Two battery packs hang inside a drone's boom, loaded from below. They need a shelf to hang from; with one in each boom, that is 80 a year.

From the boom's axis, y aft, z up:
- Pack tops at z 66. Packs are 84 mm wide and 296 long, centred at y -648 and -316, 5.6 kg each.
- Each is held by two straps, 25 mm wide and 1.5 thick, that pass round pack and shelf 90 mm fore and aft of its centre.
- Frames stand at each end, with faces at y -821 and -144. Another supports the shelf from below at y -474.
- The boom's inside is about 98 mm wide at this level where it is narrowest, and wider towards both ends.
- Free height above the packs: at least 11 mm.

At 3.8 g each pack pulls with 209 N.

The shelf is a flat panel of 3 mm plywood, cut by laser. Its sides follow the boom's inner wall, so it can be bonded along both edges as well as to the frames. It is 677 mm long and fills the space between the end frames.

The straps need a way past the edges. Notches 28 mm long, cut in to 41 mm from the middle, let them lie close against the 84 mm packs and stop them from creeping along the shelf.

Over each pack a 50 × 140 mm window with round corners saves weight. It lies between the straps, where the shelf carries least. Across the boom, 209 N on a 98 mm span gives 2.6 N m. The 156 mm of panel left beside the window bends at about 11 MPa, which is modest for good plywood.

The part in CadQuery (millimetres):

```python
"""Battery tray. x and y are the boom's; z = 0 is the middle of the panel, 67.5 above the boom's axis."""

import math
import cadquery as cq

BOOM_SKIN = 1.2
BOND = 0.12  # glue line
RIB = 3
FRAME = 4
ROTOR_Y = 933
BOOM_ROWS = (
    (-1242, 2, -40, -36, 0), (-1242, 11, -47, -29, 0), (-1170, 46, -64, 16, 4), (-1060, 77, -76, 62, 12),
    (-933, 86, -85, 85, 22), (-810, 77, -76, 77, 16), (-700, 57, -58, 86, 16), (-560, 57, -54, 87, 16),
    (-400, 57, -54, 87, 16), (-270, 57, -54, 120, 16), (-110, 59, -54, 134, 16), (110, 61, -54, 134, 16),
    (310, 62, -55, 116, 15), (450, 60, -54, 90, 14), (680, 58, -54, 85, 14), (810, 78, -74, 80, 16),
    (933, 86, -85, 85, 22), (1050, 79, -70, 79, 12), (1160, 50, -35, 65, 0), (1250, 50, -35, 65, 0),
    (1350, 50, -35, 65, 0))
POD_HALF = 110
PACK, PACK_Y, TRAY_Z, BAY_END = (84, 296, 104), (-648, -316), 66, -142
STRAP_W = 25
STRAP_Y = 90


def sin(degrees):
    return math.sin(math.radians(degrees))


def cos(degrees):
    return math.cos(math.radians(degrees))


def mix(a, b, t):
    return tuple(p + (q - p) * t for p, q in zip(a, b))


def row(u):
    spans = len(BOOM_ROWS) - 3
    knots, t = [0] * 3 + list(range(spans + 1)) + [spans] * 3, u * spans
    first = min(max(int(t), 0), spans - 1)
    rows = list(BOOM_ROWS[first:first + 4])
    for depth in (1, 2, 3):
        for j in range(3, depth - 1, -1):
            low, high = knots[first + j], knots[first + j + 4 - depth]
            rows[j] = mix(rows[j - 1], rows[j], (t - low) / (high - low))
    return rows[3]


def find(y):
    low, high = 0.0, 1.0
    for _ in range(36):
        u = (low + high) / 2
        low, high = (u, high) if row(u)[0] < y else (low, u)
    return u


def skin(u, angle):
    """angle: from the top toward +x."""
    y, half, bottom, top, bulge = row(u)
    corner = sin(2 * angle) ** 2
    reach = 1 + bulge / 100 * corner * (0.55 + 0.45 * corner)
    x, rise = half * reach * sin(angle), reach * cos(angle)
    return cq.Vector(x, y, (top - bottom) / 2 * rise + (top + bottom) / 2)


def normal(u, angle):
    around = skin(u, angle + 0.1) - skin(u, angle - 0.1)
    along = skin(u + 1e-4, angle) - skin(u - 1e-4, angle)
    return around.cross(along).normalized()


def point(u, angle, inset):
    out = normal(u, angle)
    return skin(u, angle) - cq.Vector(out.x, 0, out.z) * (inset / max(1 - out.y ** 2, 0.08))


def half_width(y, z, inset):
    u, low, high = find(y), 0.0, 180.0
    for _ in range(22):
        angle = (low + high) / 2
        low, high = (angle, high) if point(u, angle, inset).z > z else (low, angle)
    return point(u, angle, inset).x


def deck(start, end, z, thick, inset):
    """A level panel from wall to wall, about z = 0."""
    stations = [start + (end - start) * k / 24 for k in range(25)]
    rim = [(min(half_width(y, level, inset) for level in (z, z + thick)), y) for y in stations]
    other = [(-x, y) for x, y in reversed(rim)]
    return (
        cq.Workplane("XY", origin=(0, 0, -thick / 2))
        .moveTo(*rim[0])
        .spline(rim[1:], includeCurrent=True)
        .lineTo(*other[0])
        .spline(other[1:], includeCurrent=True)
        .close()
        .extrude(thick)
    )


def windows(points, width, height, radius):
    return (
        cq.Workplane("XY")
        .pushPoints(points)
        .box(width, height, 2 * RIB)
        .edges("|Z")
        .fillet(radius)
    )


tray = deck(-ROTOR_Y + POD_HALF + FRAME / 2, BAY_END - FRAME / 2, TRAY_Z, RIB, BOOM_SKIN + BOND)
notches = [(hand * (PACK[0] / 2 + 19), y + dy) for hand in (-1, 1) for y in PACK_Y for dy in (-STRAP_Y, STRAP_Y)]

result = (
    tray
    .cut(windows(notches, 40, STRAP_W + 3, 2))
    .cut(windows([(0, y) for y in PACK_Y], 50, 140, 18))
)
```
